Each leg of a robot's pedestal ends on a foot that spreads the load and takes the floor anchors.

- The leg is a square box, welded to the foot. Measured from the pedestal's two middle planes, its walls' outer faces lie at 391 mm on the inner sides and 770 mm on the outer sides. The walls are 6 mm thick.
- The leg is shut at its top, so air must get in and out at the foot.
- Three M20 anchors per foot, set with a drill and a wrench while the pedestal stands in place. Concrete floors put anchors a few millimetres off.
- A hard stop of the arm can lift one foot with 11 kN.
- Nothing may reach further than 870 mm from a middle plane.
- Quantity: 4,000 a year, painted with the pedestal.

Anchors need room for a wrench, and the outer sides should not grow the footprint. So the foot reaches only 12 mm past the leg's outer walls, but 89 mm past the inner ones, and all three anchors stand on that inner strip. The result is a plate 480 mm square.

The holes are 26 mm, which gives an M20 anchor 3 mm all round. An opening of 280 mm square inside the leg's walls vents it and leaves at least 40 mm of plate for the weld.

The plate is 15 mm of S235, plasma-cut. The anchors sit 49 mm from the leg's face, and each bends only the plate near it: about 98 mm of width, if its pull spreads at 45 degrees. At worst one anchor takes all 11 kN, which bends the plate with 540 N m. Over a section of 98 x 15 mm that is 147 MPa, and S235 yields at 235 MPa. The corner anchor is further from the leg, but its pull spreads wider in proportion, so the stress is the same.

CAD program (CadQuery, mm):

```python
"""Foot. The origin is the middle of its underside, 542 mm from each of the pedestal's middle planes; +X and +Y point outward."""

import cadquery as cq

FOOT_PLATE = 15
FOOT_SIZE = 480
ANCHORS = ((-200, -200), (-200, 180), (180, -200))  # for M20 floor anchors

foot = (
    cq.Workplane("XY")
    .rect(FOOT_SIZE, FOOT_SIZE)
    .extrude(FOOT_PLATE)
    .edges("|Z")
    .fillet(12)
)

anchor_holes = cq.Workplane("XY").pushPoints(ANCHORS).circle(26 / 2).extrude(FOOT_PLATE)
foot = foot.cut(anchor_holes)

vent = (
    cq.Workplane("XY")
    .center(35, 35)
    .rect(280, 280)
    .extrude(FOOT_PLATE)
    .edges("|Z")
    .fillet(40)
)
foot = foot.cut(vent)  # vents the leg

result = foot
```
